Inside a robot's wrist, the tool drive turns a right angle. You design the driving gear with its shaft. Zero is the point where the two axes cross; distances run back along the shaft.

The mating gear has 20 straight teeth, module 2.5, 11 mm wide; the ratio is 1 to 1. A needle and ball bearing, 25 × 42 × 23, starts at 33, with a 0.5 mm shim before it. A ball bearing, 25 × 37 × 7, sits at 102 to 109 and is held from behind by a 1.2 mm circlip. Between them the room is Ø33; behind the ball bearing it is Ø35.6 and ends at 150.

A Ø16 drive shaft with a 5 × 5 × 50 key slides in blind from behind, sagging a little, and ends at 44.

Peak torque 41 N m, reversing, at up to 2,800 rpm in grease. Gear teeth can't be ground here. One per robot, 1,500 a year.

Gear and shaft are one piece. With a Ø16 bore inside a Ø25 seat there is no wall left for a separate gear's key. It is turned from 16MnCr5, the teeth are milled, and after case-hardening only the seats are ground.

The bore runs right through, so the keyway can be broached in one pass. Over the keyway 2.1 mm of wall remains, and 1.8 mm at its corners. For a tube that thin all round, torsion is about 41,000 / 1,390 mm³ = 29 MPa. The circlip's groove is thinner, but lies behind the key and carries no torque.

Between the bearings the shaft is relieved to Ø24.8, so the front bearing slides over it to its seat. The keyway is 0.06 mm wider than the key, which lets the drive shaft slide. The rear mouth opens as a 2 mm funnel that picks up the shaft's sagging end.

CAD program (CadQuery, mm):

```python
"""Twist mitre shaft."""

import math
import cadquery as cq

FIT = 0.04  # off a pilot or a sliding seat
TIGHT = 0.02  # on a pressed seat
SLIDING = 0.06  # D10, on the width of a keyway in which a key slides
BACKLASH = 0.1
SHIM_T = 0.5
CHAMFER = 0.5

MODULE, TEETH = 2.5, 20
MITRE_FACE = 11
R = MODULE * TEETH / 2
CONE = R * math.sqrt(2)

SHAFT_D = 16
KEY_W, KEY_H, KEY_SUNK = 5, 5, 3  # DIN 6885 feather key: width, height, and its depth in the shaft
KEYWAY_Z = 17
FUNNEL = 2  # at the mouth of the mitre shaft, which picks up the sagging end of the T shaft

BEARING_D = 25
JOURNAL = BEARING_D + TIGHT / 2  # k5
NEEDLE_Z, NEEDLE_W = 33, 23  # needle and ball bearing NKIA5905
TAIL_Z, TAIL_W = 102, 7  # deep groove ball bearing 6805
NEEDLE_END, TAIL_END = NEEDLE_Z + NEEDLE_W, TAIL_Z + TAIL_W
CIRCLIP_D, CIRCLIP_GROOVE, T_PINION_END = 23.9, 1.3, TAIL_END + 5  # DIN 471 for a 25 shaft


def polar(r, angle):
    return r * math.cos(math.radians(angle)), r * math.sin(math.radians(angle))


def half_gap(r, teeth):
    """Half the angle of a tooth gap at radius r, in degrees; 20 degree involute. teeth: the equivalent count of a bevel gear."""
    pitch, involute = MODULE * teeth / 2, lambda a: math.tan(a) - a
    base = pitch * math.cos(math.radians(20))
    return math.degrees(math.pi / 2 / teeth + BACKLASH * MODULE / 4 / pitch - involute(math.radians(20)) + involute(math.acos(min(base / r, 1))))


def on_cone(along, height):
    """(r, z) on a mitre gear whose apex is the origin: along the pitch cone from the outer end, and above it, as a tooth tapers."""
    share = 1 - along / CONE
    return share * (CONE + height) / math.sqrt(2), share * (CONE - height) / math.sqrt(2)


def mitre_gap(share):
    """The outline of a tooth gap, scaled towards the apex: one flank, the round root, the other flank."""
    flank = [polar(CONE + h * MODULE, half_gap(CONE + h * MODULE, TEETH * math.sqrt(2))) for h in (-0.85, 0, 1.2)]
    low, middle, high = [((CONE - up) * share, across * share) for up, across in flank]
    plane = cq.Plane(origin=(R * share, 0, R * share), xDir=(-1, 0, 1), normal=(1, 0, 1))
    return (
        cq.Workplane(plane)
        .moveTo(*high)
        .threePointArc(middle, low)
        .threePointArc((1.25 * MODULE * share, 0), (low[0], -low[1]))
        .threePointArc((middle[0], -middle[1]), (high[0], -high[1]))
        .close()
        .val()
    )


# The turned outline of the toothed rim, from the front face to the back
under = -1.6 * MODULE
rim = [on_cone(MITRE_FACE, under), on_cone(MITRE_FACE, MODULE), on_cone(0, MODULE), on_cone(0, under)]

shoulder_z = NEEDLE_Z - SHIM_T
bore_r = (SHAFT_D + FIT) / 2
blank = [
    (15, rim[3][1]),
    (15, shoulder_z - CHAMFER),
    (15 - CHAMFER, shoulder_z),
    (JOURNAL / 2, shoulder_z),
    (JOURNAL / 2, NEEDLE_END),
    (12.4, NEEDLE_END),
    (12.4, TAIL_Z - 1),
    (JOURNAL / 2, TAIL_Z - 1),
    (JOURNAL / 2, TAIL_END),
    (CIRCLIP_D / 2, TAIL_END),
    (CIRCLIP_D / 2, TAIL_END + CIRCLIP_GROOVE),
    (12.4, TAIL_END + CIRCLIP_GROOVE),
    (12.4, T_PINION_END - CHAMFER),
    (12.4 - CHAMFER, T_PINION_END),
    (bore_r + FUNNEL, T_PINION_END),
    (bore_r, T_PINION_END - FUNNEL),
    (bore_r, rim[0][1]),
] + rim
part = cq.Workplane("XZ").polyline(blank).close().revolve(360, (0, 0, 0), (0, 1, 0))

# Straight teeth that run to the apex; one stands on +x
gap = cq.Solid.makeLoft([mitre_gap(0.98 - MITRE_FACE / CONE), mitre_gap(1.02)], True)
gaps = [gap.rotate(cq.Vector(0, 0, 0), cq.Vector(0, 0, 1), 360 * (k + 0.5) / TEETH) for k in range(TEETH)]
part = part.cut(cq.Compound.makeCompound(gaps))

reach = SHAFT_D / 2 - KEY_SUNK + KEY_H + 0.3
keyway = (
    cq.Workplane("XY")
    .box(reach, KEY_W + SLIDING, T_PINION_END - KEYWAY_Z, centered=(False, True, False))
    .translate((0, 0, KEYWAY_Z))
)

result = part.cut(keyway)
```
